Two of these carry a robot's bumper bar and let it slide back 18 mm. 120 a year.

Distances run backward from the face where the rod seats on the bar:
- Bar: a bore of 12 mm, 19 mm deep, in a sunk seat 23 mm wide.
- Return spring: 16.4 mm inside, 20 outside, fitted between 6 and 47 mm.
- Hull wall: its front face at 47 mm, with a 12.6 mm hole. It must stop the stroke.
- Guide bushes: bore 12.06 mm, at 54 to 69 mm and at 196 to 211 mm, behind an O-ring.
- Tie plate: 4 mm thick with a 6.6 mm hole, against the rod's end at 211 mm.

Load: 300 N on the bar, 194 mm off its middle, bends each rod by up to 29 N m. Rain and dirt reach the front part.

Bending picks the steel. The sliding part is 11.9 mm thick, so 29 N m gives 29,000 / 165 = 176 MPa. Mild steel would have little left, so I turn the rod from 42CrMo4. Nickel plating keeps rust off the surface that runs through the O-ring.

One turned profile does four jobs:
- A 12.04 mm spigot, 16 mm long, presses into the bar.
- A 22 mm collar, 6 mm thick, seats on the bar and backs the spring.
- A 15 mm step ends at 29 mm. After 18 mm of travel it meets the hull wall, whose hole is only 12.6 mm, so no separate stop is needed. It passes inside the spring with 0.7 mm to spare all round.
- The 11.9 mm slide runs on to 211 mm with 0.16 mm of play in the bushes.

The rear end has an M6 thread, 12 mm deep, for the tie plate's screw.

The part in build123d (millimetres):

```python
"""Bumper rod. z = 0 seats on the bar. The step meets the bulkhead at the end of the stroke."""

from build123d import *

PITCH = {3: 0.5, 4: 0.7, 5: 0.8, 6: 1, 8: 1.25}
TAP_DRILL = {3: 2.5, 4: 3.3, 5: 4.2, 6: 5, 8: 6.8}
LEAD_IN = 0.5
TIGHT = 0.04  # goes onto a pressed spigot
TUB_END = 372
BULKHEAD_T = 4
END_Y = TUB_END + BULKHEAD_T
BUMPER_Y = -437
ROD_D = 12
ROD_STOP_D = 15
ROD_COLLAR_D = 22
ROD_COLLAR = 6
ROD_SEAT = 14
ROD_SPIGOT = 16
BUMPER_TRAVEL = 18
GUIDE_SIZE = (130, 160, 28)
YOKE_Y = GUIDE_SIZE[1] - TUB_END
DOWN = (Align.CENTER, Align.CENTER, Align.MAX)
CENTRE = [(0, 0)]


def level(z):
    return Plane.XY.offset(z)


def on(plane, spots=CENTRE):
    return [plane.location * Pos(u, v) for u, v in spots]


def outline(corners, plane=Plane.XY):
    """A face through corners (u, v), or (u, v, radius) where they are rounded."""
    with BuildSketch(plane) as shape:
        Polygon(*[corner[:2] for corner in corners], align=None)
        for u, v, radius in (corner for corner in corners if len(corner) == 3):
            fillet(shape.vertices().sort_by_distance((u, v, 0))[0], radius)
    face = shape.sketch.face()
    return face if face.normal_at().dot(plane.z_dir) > 0 else -face


def half_section(*corners):
    """What a turned piece is revolved from: corners (diameter, z), or (diameter, z, chamfer)."""
    points = [Vector(corner[0] / 2, corner[1]) for corner in corners]
    path = []
    for k, (point, corner) in enumerate(zip(points, corners)):
        neighbours = (points[k - 1], points[(k + 1) % len(points)])
        path += [point + (other - point).normalized() * corner[2] for other in neighbours] if len(corner) == 3 else [point]
    return outline([(point.X, point.Y) for point in path], Plane.XZ)


def drill(plane, spots, diameter, depth):
    with Locations(*on(plane, spots)):
        Cylinder(diameter / 2, depth, align=DOWN, mode=Mode.SUBTRACT)


def tap(plane, spots, size, depth):
    """A blind thread; its drill goes two pitches further."""
    drill(plane, spots, size, depth)
    drill(plane, spots, TAP_DRILL[size], depth + 2 * PITCH[size])


start = BUMPER_Y + ROD_SEAT
stop, end, spigot, slide = -END_Y - BUMPER_TRAVEL - start, YOKE_Y - start, ROD_D + TIGHT, ROD_D - 0.1
with BuildPart() as rod:
    revolve(half_section((0, -ROD_SPIGOT), (spigot, -ROD_SPIGOT, LEAD_IN), (spigot, 0), (ROD_COLLAR_D, 0), (ROD_COLLAR_D, ROD_COLLAR, LEAD_IN),
                         (ROD_STOP_D, ROD_COLLAR), (ROD_STOP_D, stop), (slide, stop), (slide, end, LEAD_IN), (0, end)))
    tap(level(end), CENTRE, 6, 12)

result = rod.part
```
